This plate hangs a press brake punch holder in the ram, and carries two levelling dials and a lever stop. In mm, x runs forward from the bend line, y up from the punch seat, z from mid-length.
- Ram jaw: 13×30 tang above y=120, rear face x=20, lip groove 9×3 in front at y=129.
- Weight 7.5 kg plus punch; row length 150.
- Block at x=20: M10×40 screws reach x=32 at (y, z)=(77, ±58); Ø4 pins at (65, ±66.5).
- Rocking clamp tab: half width 27 at y=84.5, widening 45° downward; leave 2 round it.
- M16×2 dials at (111, ±37.5), 0.175 of height per turn, readable to 0.01. They shift 5° wedges between block and ram, which carry the bending force.
- Folding stop, 4 thick plus 0.5 wave washer, whose friction holds it, on a Ø4×16 axle at x=26.25, (86, 43). Folded below the face, it points outward, 28° above horizontal; a finger lifts it. The lever pushes it sideways with 590 N.
- Oil, shaking; 1,500 yearly.

Bending force bypasses this plate; it carries the holder's 7.5 kg, or 74 N, and the punch. C45 is enough, milled and then ground on the rear face. The ram's tang sets the thickness at 13 mm. Keeping that thickness down to the block makes the rear one flat plane.

A notch in the lower edge lets the clamp tab share the plate's depth. It follows the tab's 45° flanks with 2.8 mm of room, and its 6 mm corner radii suit an end mill.

Each dial has an M16 thread through the full 13 mm. Round it are 36 engraved ticks, each worth 0.175 / 36 = 0.005 mm of height. The ram's jaw hides what lies above y=120, 9 mm above the dial's centre, so the ticks start right at the thread's rim, 8 mm out. That leaves 9 − 8 = 1 mm of the top one in view and 9 / cos 10° − 8 = 1.14 mm of those beside it, and the dial can be read to 0.01 wherever its dot points. Ticks that started 0.75 mm outside the rim would show less than 0.4 mm of these three, and the clear ones to either side are 4 × 0.005 = 0.02 mm apart, too coarse for a dot that points up.

The stop folds into a slot 4.7 mm wide. The 0.7 mm beside the stop presses the wave washer to within 0.2 mm of flat, and its friction holds the stop on a shaking ram. Its walls take the lever's push. The axle lies in a cradle milled from the rear, so the block, behind the stop's heel, keeps it in and no cross hole is drilled. A recess 18 mm across and 4 mm deep admits the finger.

CAD program (build123d, mm):

```python
"""Mounting plate."""

from math import radians, tan
from build123d import *

LENGTH = 150
EDGE = 0.6
BOLT = 10
TANG = 13
BLOCK_X = 20
MOUNT_T, MOUNT_Y, MOUNT_TOP = TANG, 55, 150
NOTCH_Y, NOTCH_Z, CORNER_R = 87.5, 28, 6
GROOVE_Y, GROOVE_W, GROOVE_DEPTH = 129, 9, 3  # for the lip of the ram's jaw
MOUNT_SCREWS = [(77, -58), (77, 58)]
DOWELS = [(65, -66.5), (65, 66.5)]
PIN_D = 4
DIMPLE, DIMPLE_D, DIMPLE_DEPTH = (111, 70), 2.5, 3
MOUNT_FACE = BLOCK_X + MOUNT_T
DIAL_Y, DIAL_ZS = 111, (-LENGTH / 4, LENGTH / 4)
DIAL = 16
TICKS, TICK_R, TICK_L, TICK_LONG, TICK_EVERY, TICK_W = 36, DIAL / 2, 2.5, 4, 6, 0.5  # from the rim, to show below the ram's jaw
FLIP_AT = (86, 43)
FLIP_HEADING = 28
FLIP_R = 6
SLOT_W, SLOT_FROM, SLOT_TO, SLOT_R = 4.7, -8.2, 26, 2.05
FINGER_AT, FINGER_D, FINGER_DEPTH = 23, 18, 4
CRADLE_L = 19
CRADLE_W = 4.2
AXLE_X = FLIP_R + 0.25  # before the body
CRADLE_DEPTH = AXLE_X + PIN_D / 2
SLOT_PLANE = Plane((MOUNT_FACE, *FLIP_AT), x_dir=(0, tan(radians(FLIP_HEADING)), 1), z_dir=(1, 0, 0))


def front(x, y, z=0):
    """A place whose z axis points to the front."""
    return Location((x, y, z), (0, 90, 0))


def both_ends(half):
    """An outline that is symmetric about its first axis."""
    return half + [(y, -z) for y, z in reversed(half)]


END = LENGTH / 2
MOUNT_OUTLINE = both_ends([(MOUNT_TOP, END), (MOUNT_Y, END), (MOUNT_Y, NOTCH_Z + NOTCH_Y - MOUNT_Y), (NOTCH_Y, NOTCH_Z)])


def plate_face(outline):
    """A plate's outline: corners chamfered at the ends, rounded between them."""
    with BuildSketch() as face:
        Polygon(*outline, align=None)
        between = [v for v in vertices() if abs(v.Y) < END]
        if between:
            fillet(between, CORNER_R)
        chamfer([v for v in vertices() if abs(v.Y) > END - EDGE], EDGE)
    return face.sketch


with BuildPart() as plate:
    with BuildSketch(Plane.YZ.offset(BLOCK_X)):
        add(plate_face(MOUNT_OUTLINE))
    extrude(amount=MOUNT_T)
    chamfer(faces().filter_by(Axis.X).edges(), EDGE)
    with Locations((MOUNT_FACE, GROOVE_Y)):
        Box(2 * GROOVE_DEPTH, GROOVE_W, LENGTH, mode=Mode.SUBTRACT)
    with Locations([front(MOUNT_FACE, *at) for at in MOUNT_SCREWS]):
        Hole(BOLT / 2)
    with Locations([front(MOUNT_FACE, *at) for at in DOWELS]):
        Hole(PIN_D / 2)
    with Locations(front(MOUNT_FACE, *DIMPLE)):
        Hole(DIMPLE_D / 2, DIMPLE_DEPTH)
    # slot, finger recess and cradle of the flip stop
    with BuildSketch(SLOT_PLANE):
        with Locations(((SLOT_FROM + SLOT_TO) / 2, 0)):
            RectangleRounded(SLOT_TO - SLOT_FROM, SLOT_W, SLOT_R)
    extrude(amount=-MOUNT_T, mode=Mode.SUBTRACT)
    with Locations(SLOT_PLANE.location * Pos(FINGER_AT, 0)):
        Hole(FINGER_D / 2, FINGER_DEPTH)
    with BuildSketch(SLOT_PLANE.offset(-MOUNT_T)):
        RectangleRounded(CRADLE_W, CRADLE_L, SLOT_R)
    extrude(amount=CRADLE_DEPTH, mode=Mode.SUBTRACT)
    # dial threads and their scales
    with Locations([front(MOUNT_FACE, DIAL_Y, z) for z in DIAL_ZS]):
        Hole(DIAL / 2)
    with BuildSketch(Plane.YZ.offset(MOUNT_FACE)):
        with Locations([(DIAL_Y, z) for z in DIAL_ZS]):
            for count, length in ((TICKS, TICK_L), (TICKS // TICK_EVERY, TICK_LONG)):
                with PolarLocations(TICK_R + length / 2, count):
                    Rectangle(length + TICK_W, TICK_W)
    extrude(amount=-0.4 * TICK_W, taper=45, mode=Mode.SUBTRACT)

result = plate.part
```
